All supply lines of a welding robot enter through the rear of its base, and this part holds their connectors.
- Base: rear face 234 wide and 130 high, with an opening 200 wide from height 9 to 112. M5 threads at 105 either side of the middle, at heights 14, 66 and 118. The base is earthed.
- Two size 24B sockets, with the drives' 220 V: cut-out 112 by 35, flange 140 by 43, four M4 screws on 130 by 32. Locking levers make each 47 high. Their plugs' cables leave to the right, seen from behind.
- One gland M20 × 1.5, 25 across flats, for gas; one M25 × 1.5, 29 across flats, for the welding lead.
- Someone pulls and pushes the plugs by hand; dust and spatter around.
- 200 a year. Nobody can reach behind it with a spanner once it is mounted.

With no access behind, every connector must screw into the part itself. A flat plate of S235, 4 mm thick, is enough: M4 gets nearly six turns and the M25 × 1.5 gland between two and three. It is laser-cut, tumbled, tapped and, with its threads plugged, powder-coated, with no bends and no tool to pay for. Coated all over, it would have no sure earth, and its sockets carry 220 V. So a heat-proof sticker keeps the outer face bare, 10 across, round the middle M5 screw's hole on the right. The head of that screw, zinc-plated and 8.5 across, bears there on steel and ties the plate to the earthed base; a smear of grease keeps rust from the rim.

The plate is 224 by 125, inside the rear face and well over the opening. Six clearance holes of 5.5 match the base.

The sockets lie one above the other, centred at heights 30 and 84. With 54 between centres and levers 47 high, 7 mm stay free between them. The plugs' cables leave to the right, so both glands go on the left, 86 from the middle, at heights 40 and 92. There the larger gland, with a flat turned to the socket, clears its flange by 1.5 mm: 86 − 14.5 − 70. Its corners reach 16.7 and would strike the flange, so it is screwed tight before that socket goes on, and must stop with a flat towards it. Its thread alone would let it stop anywhere, so a soft flat seal, 29 across and 2 mm thick, lies under it: that gives the 0.25 mm by which it sinks in a sixth of a turn, from one flat to the next. The gland's thread is 8 mm long, so it still passes right through the plate.

The model, in build123d:

```python
"""Connector plate, lying on its inner face. Seen from behind the robot, x runs to the right from the middle and y is the height on the base; the glands' 86 counts to the left."""

import math
from collections import namedtuple
from build123d import *

Seat = namedtuple("Seat", "note face level top at d cored mouth", defaults=[0, None])  # a round recess; a fit has a lead-in at its mouth
Holes = namedtuple("Holes", "note face level points d depth tap sink pitch ream cone", defaults=[False, None, None, False, 0])  # sink: a counterbore; with no d, only that. cone: a countersink
Groove = namedtuple("Groove", "note face level at bore")  # for an O-ring of this bore, in a face
Gland = namedtuple("Gland", "at thread across bore cable")
Blank = namedtuple("Blank", "thickness outline holes windows bends", defaults=[(), (), ()])  # bends: (middle of the bend along x, angle)


def polar(r, angle, at=(0, 0)):
    return at[0] + r * math.cos(math.radians(angle)), at[1] + r * math.sin(math.radians(angle))


def grid(us, vs):
    return [(u, v) for u in us for v in vs]


def rounds(*corners):
    """An outline is a list of circles (u, v, r) that a band runs round anticlockwise; r is negative where it is hollow.
    This gives the circles that fillet a polygon's corners (u, v, r)."""
    circles = []
    for (a, b, c) in zip(corners[-1:] + corners[:-1], corners, corners[1:] + corners[:1]):
        come, go = math.atan2(b[1] - a[1], b[0] - a[0]), math.atan2(c[1] - b[1], c[0] - b[0])
        turn = (go - come + math.pi) % math.tau - math.pi
        r = math.copysign(b[2], turn)
        circles.append((*polar(r / math.cos(turn / 2), math.degrees(come + turn / 2) + 90, b), r))
    return circles


def box_outline(u0, v0, u1, v1, r):
    return rounds((u0, v0, r), (u1, v0, r), (u1, v1, r), (u0, v1, r))


def allowance(angle, t):
    """The length of flat that a bend with an inside radius of one thickness takes."""
    return math.radians(abs(angle)) * t * (1 + K_FACTOR)


LEAD_IN = 0.5
K_FACTOR = 0.38
DRILL_POINT = 140
PITCH = {3: 0.5, 4: 0.7, 5: 0.8, 6: 1, 8: 1.25, 10: 1.5, 12: 1.75, 16: 2}
CLEARANCE = {3: 3.4, 4: 4.5, 5: 5.5, 6: 6.6, 8: 9, 10: 11, 12: 13.5, 16: 18}
O_RING_CORD = 2.5
O_RING_GROOVE = (3.3, 2)
CONNECTOR_BOLTS = grid((-105, 105), (14, 66, 118))  # the outer face stays bare, 10 across, round the one at (105, 66): its screw earths the plate
SOCKET_Z, SOCKET_CUT, SOCKET_BOLTS = (30, 84), (112, 35), grid((-65, 65), (-16, 16))  # size 24B heavy-duty connector
GAS_GLAND, WELD_GLAND, GLAND_PITCH = Gland((86, 40), 20, 25, 14, 12), Gland((86, 92), 25, 29, 17, 16), 1.5  # the welding lead is of 70 mm2; a flat seal lies under its gland
GLANDS = (GAS_GLAND, WELD_GLAND)
CONNECTOR_PLATE = Blank(4, box_outline(-112, 2, 112, 127, 5), [(*p, CLEARANCE[5]) for p in CONNECTOR_BOLTS],
                        [box_outline(-SOCKET_CUT[0] / 2, z - SOCKET_CUT[1] / 2, SOCKET_CUT[0] / 2, z + SOCKET_CUT[1] / 2, 2) for z in SOCKET_Z])
CONNECTOR_PLATE_CUTS = [Holes("socket screws", "+Z", 4, [(u, v + z) for z in SOCKET_Z for u, v in SOCKET_BOLTS], 4, 6, True),
                        *[Holes("gland", "+Z", 4, [(-gland.at[0], gland.at[1])], gland.thread, 7, True, pitch=GLAND_PITCH) for gland in GLANDS]]


def way(face):
    return Vector(*[float(face[0] + "1") * (face[1] == a) for a in "XYZ"])


def spot(face, level, at=(0, 0)):
    u, v = at[:2]
    return Vector({"X": (level, u, v), "Y": (u, level, v), "Z": (u, v, level)}[face[-1]])


def facing(face, level, at=(0, 0), spin=0):
    """The place of a piece whose z looks the way of that face."""
    return Plane(spot(face, level, at), (0, 1, 0) if face[1] == "X" else (1, 0, 0), way(face)).location * Rot(0, 0, spin)


def band(circles):
    """The band runs straight from each circle to the next. This gives its arc round each: start, middle, end, and the angle that it turns."""
    runs = [math.degrees(math.atan2(b[1] - a[1], b[0] - a[0]) + math.asin((a[2] - b[2]) / math.dist(a[:2], b[:2]))) for a, b in zip(circles, circles[1:] + circles[:1])]
    turns = [(runs[k] - runs[k - 1]) % 360 if circle[2] > 0 else -((runs[k - 1] - runs[k]) % 360) for k, circle in enumerate(circles)]
    return [(*[polar(circle[2], runs[k - 1] + turns[k] * t - 90, circle) for t in (0, 0.5, 1)], turns[k]) for k, circle in enumerate(circles)]


def contour(circles, inset=0.0, axis="Z", level=0.0):
    circles = [(u, v, r - inset) for u, v, r in circles]
    if len(circles) == 1:
        return Wire.make_circle(circles[0][2], Plane(facing("-Y" if axis == "Y" else "+" + axis, level, circles[0])))
    arcs = [[spot(axis, level, p) for p in arc[:3]] for arc in band(circles)]
    return Wire([edge for arc, after in zip(arcs, arcs[1:] + arcs[:1]) for edge in (Edge.make_three_point_arc(*arc), Edge.make_line(arc[2], after[0]))])


def prism(axis, circles, lo, hi, inset=0.0):
    return Solid.extrude(Face(contour(circles, inset, axis, lo)), spot(axis, hi - lo))


def block(x0, y0, z0, x1, y1, z1):
    return Solid.make_box(x1 - x0, y1 - y0, z1 - z0, Plane((x0, y0, z0)))


def broken(profile):
    """A turned piece's section (r, z), with a chamfer at each corner that has a third number."""
    points = []
    for before, corner, after in zip(profile[-1:] + profile[:-1], profile, profile[1:] + profile[:1]):
        for other in (before, after) if len(corner) > 2 else ():
            share = corner[2] / math.dist(corner[:2], other[:2])
            points.append((corner[0] + (other[0] - corner[0]) * share, corner[1] + (other[1] - corner[1]) * share))
        points += [corner] * (len(corner) == 2)
    return points


def section(profile):
    return Face(Wire.make_polygon([(r, 0, z) for r, z in broken(profile)]))


def spun(profile):
    return Solid.revolve(section(profile), 360, Axis.Z)


def tube(bore, outside, lo, hi, edge=0.0):
    corners = [(bore / 2, lo), (outside / 2, lo), (outside / 2, hi), (bore / 2, hi)]
    return [(*p, edge) if edge and p[0] else p for p in corners]


def drilled_depth(holes):
    return holes.depth + 3 * (holes.pitch or PITCH[holes.d]) if holes.tap else holes.depth


def drill_size(holes):
    return round(holes.d - (holes.pitch or PITCH[holes.d]) + 0.01, 1) if holes.tap else holes.d


def cutters(cuts):
    """What the machines take away for a list of flats, seats, grooves and holes."""
    tools = []
    for cut in cuts:
        axis, sign = cut.face[1], float(cut.face[0] + "1")
        if isinstance(cut, Holes) and not cut.d:
            tools += [spun(tube(0, cut.sink[0], -cut.sink[1], 1)).moved(facing(cut.face, cut.level, p)) for p in cut.points]
        elif isinstance(cut, Holes):
            core, deep = drill_size(cut) / 2, drilled_depth(cut)
            steps = [cut.sink] * bool(cut.sink) + [(cut.d, cut.depth)] + [(2 * core, deep)] * cut.tap
            wall = [p for (d, to), start in zip(steps, [-1, *[to for _, to in steps]]) for p in ((d / 2, -start), (d / 2, -to))]
            if cut.cone:
                wall[:1] = [(cut.cone / 2 + 1, 1), (core, core - cut.cone / 2)]
            tool = spun([(0, 1), *wall, (0, -deep - core / math.tan(math.radians(DRILL_POINT / 2)))])
            tools += [tool.moved(facing(cut.face, cut.level, p)) for p in cut.points]
        elif isinstance(cut, Groove):
            middle, (wide, deep) = cut.bore + O_RING_CORD, O_RING_GROOVE
            tools.append(spun(tube(middle - wide, middle + wide, -deep, 0.5)).moved(facing(cut.face, cut.level, cut.at)))
        elif isinstance(cut, Seat):
            r, high = cut.d / 2, abs(cut.top - cut.level) + 0.5
            wall = [(r, 0), (r, high)]
            if cut.mouth is not None:
                mouth = abs(cut.mouth - cut.level)
                wall = [(r, 0), (r, mouth - LEAD_IN), (r + LEAD_IN + 0.2, mouth + 0.2), (r + LEAD_IN + 0.2, high)]
            tools.append(spun([(0, 0), *wall, (0, high)]).moved(facing(cut.face, cut.level, cut.at)))
        else:
            tools.append(prism(axis, box_outline(*cut.box, cut.radius or 0.5), cut.level, cut.top + sign * 0.5))
    return tools


def machine(cuts):
    """Takes the cuts out of the piece that is being built: faces and seats in their order, then all the holes."""
    for cut in cuts:
        if not isinstance(cut, Holes):
            add(cutters([cut]), mode=Mode.SUBTRACT)
    if holes := cutters([cut for cut in cuts if isinstance(cut, Holes)]):
        add(holes, mode=Mode.SUBTRACT)


def blank_face(blank):
    return Face(contour(blank.outline), [*(contour([(u, v, d / 2)]) for u, v, d in blank.holes), *map(contour, blank.windows)])


def folded(blank, base=0.0):
    """The blank bent along y, to an inside radius of one thickness; the face at x = base stays flat."""
    flat, t, far, parts = blank_face(blank), blank.thickness, 2000, []
    strip = lambda a, b: (flat & block(min(a, b), -far, -1, max(a, b), far, 1)).faces()
    sides = {side: sorted((b for b in blank.bends if (b[0] - base) * side > 0), key=lambda b: b[0] * side) for side in (-1, 1)}
    starts = {side: [u - side * allowance(angle, t) / 2 for u, angle in bends] + [side * far] for side, bends in sides.items()}
    parts += [Solid.extrude(face, (0, 0, t)) for face in strip(starts[-1][0], starts[1][0])]
    for side, bends in sides.items():
        place = Location()
        for (_, angle), start, stop in zip(bends, starts[side], starts[side][1:]):
            end, height = start + side * allowance(angle, t), 2 * t if angle > 0 else -t
            for zone in strip(start, end):
                span = zone.bounding_box()
                edge = Face(Wire.make_polygon([(start, y, z) for y, z in ((span.min.Y, 0), (span.max.Y, 0), (span.max.Y, t), (span.min.Y, t))]))
                parts.append(Solid.revolve(edge, abs(angle), Axis((start, 0, height), (0, -side * angle, 0))).moved(place))
            place = place * Pos(start, 0, height) * Rot(0, -side * angle, 0) * Pos(-end, 0, -height)
            parts += [Solid.extrude(face, (0, 0, t)).moved(place) for face in strip(end, stop)]
    return parts


blank = CONNECTOR_PLATE
cuts = CONNECTOR_PLATE_CUTS
base = 0.0

with BuildPart() as piece:
    if blank.bends:
        add(folded(blank, base))
    else:
        extrude(blank_face(blank), amount=blank.thickness, dir=(0, 0, 1))
    machine(cuts)

result = piece.part
```
